- Takes the drive from a servo's motor pinion and hands it on, at about 2,400 rpm.
- Standing steel pin, 1.5 mm. The gear sits on a fixed 3.6 mm pad at z = 0; another gear, turning more slowly, rests on top of it at z 3.9.
- Motor pinion, brass: 9 teeth, module 0.3, shift +0.35, tip 3.48 mm, centres 7.65 mm, z -0.8 to 1.4. Reduction 42:9.
- Next wheel: 40 teeth, module 0.3, shift +0.03, tip 12.8 mm, centres 7.8 mm on the same side, z 1.6 to 3.3. Reduction 40:11. Pressure angle 20 degrees.
- Two 1.6 mm screws stand 7.5 mm from the pin's axis.
- 16 mN m at stall (the motor's 3.4 mN m x 42/9), for moments only. Greased, indoors.
- 200,000 a year.

The next wheel overlaps this gear's own wheel from z 1.6 up. I make the 42-tooth wheel 1.2 mm thick, which leaves 0.4 mm between them and still meshes with the motor pinion over its whole face. Its 13 mm tip clears the screws by 0.2 mm.

Above it stands an 11-tooth pinion, 2.3 mm long, in the same piece. At stall it carries 16 mN m / 1.65 mm, about 9.7 N, or some 53 MPa in one tooth over the 1.7 mm that touch. Unfilled acetal yields at about 65 MPa, so it bears this for moments but not in a lasting stall; it also needs no bush on the pin. The pinion's teeth are shifted outward, leaving 0.55 mm between root and bore.

A plain 2.5 mm hub ends the gear at z 3.9, so the slower gear above rubs on a small radius only.

The bore is 1.54 mm, chamfered at its lower mouth. It is formed in the same mould half as both sets of teeth, which keeps them true.

The model, in FreeCAD:

```python
"""First gear."""

import FreeCAD as App
import Part
from FreeCAD import Vector
from math import acos, cos, hypot, pi, radians, sin, sqrt, tan

bore_edge = 0.15
mesh_1 = (0.3, 7.65, (9, 0.35, 3.48), (42, -0.35, 13))
mesh_2 = (0.3, 7.8, (11, 0.5, 4.14), (40, 0.03, 12.8))
pressure_angle, backlash = 20, 0.07  # both gears of a mesh share its backlash
tip_clearance, root_round = 0.25, 0.4  # in modules
mid_pin_d = 1.5
run = 0.04
gear_gap = 0.4
first_face = 1.2
first_l = 3.9
first_hub_d = 2.5


def around(r, angle, z):
    return Vector(r * cos(angle), r * sin(angle), z)


def teeth(mesh, wheel, z):
    """Involute outline of a mesh's wheel (a gap on +x) or pinion (a tooth on +x), radial inside the base circle, with fully rounded roots."""
    module, centres, *gears = mesh
    (count, shift, tip_d), (_, _, mate_tip_d) = gears[wheel], gears[not wheel]
    alpha, step = radians(pressure_angle), 2 * pi / count
    base_r, tip_r, root_r = module * count / 2 * cos(alpha), tip_d / 2, centres - mate_tip_d / 2 - tip_clearance * module
    foot_r = root_r + root_round * module
    first, last = (sqrt(max(r * r - base_r * base_r, 0)) for r in (foot_r, tip_r))
    flank = [hypot(base_r, first + (last - first) * k / 4) for k in range(5)]

    def half(r):
        roll = acos(min(base_r / r, 1))
        return (pi / 2 + 2 * shift * tan(alpha) - backlash / module / 2) / count + tan(alpha) - alpha - tan(roll) + roll

    edges = []
    for k in range(count):
        a = (k + 0.5 * wheel) * step
        rise = [around(r, a - half(r), z) for r in flank]
        fall = [around(r, a + half(r), z) for r in reversed(flank)]
        foot = around(foot_r, a + half(foot_r), z)
        next_foot = around(foot_r, a + step - half(foot_r), z)
        if foot_r < base_r:
            edges.append(Part.LineSegment(around(foot_r, a - half(foot_r), z), rise[0]).toShape())
        edges.append(Part.Arc(*rise[:3]).toShape())
        edges.append(Part.Arc(*rise[2:]).toShape())
        edges.append(Part.Arc(rise[-1], around(tip_r, a, z), fall[0]).toShape())
        edges.append(Part.Arc(*fall[:3]).toShape())
        edges.append(Part.Arc(*fall[2:]).toShape())
        if foot_r < base_r:
            edges.append(Part.LineSegment(fall[-1], foot).toShape())
        edges.append(Part.Arc(foot, around(root_r, a + step / 2, z), next_foot).toShape())
    return Part.Face(Part.Wire(edges))


def profile(points):
    """A half section of (radius, height) points about the upright axis."""
    corners = [Vector(r, 0, z) for r, z in points]
    return Part.Face(Part.makePolygon(corners + corners[:1]))


def bore(d, low, high):
    """Half section of a gear's bore, chamfered at its lower mouth."""
    return profile([(0, low), (d / 2 + bore_edge, low), (d / 2, low + bore_edge), (d / 2, high), (0, high)])


wheel = teeth(mesh_1, True, 0).extrude(Vector(0, 0, first_face))
pinion = teeth(mesh_2, False, first_face).extrude(Vector(0, 0, first_l - first_face - gear_gap))
hub = Part.makeCylinder(first_hub_d / 2, first_l)
gear = wheel.fuse(pinion).fuse(hub).removeSplitter()
gear = gear.cut(bore(mid_pin_d + run, 0, first_l).revolve(Vector(0, 0, 0), Vector(0, 0, 1), 360))

result = gear
Part.show(result)
```
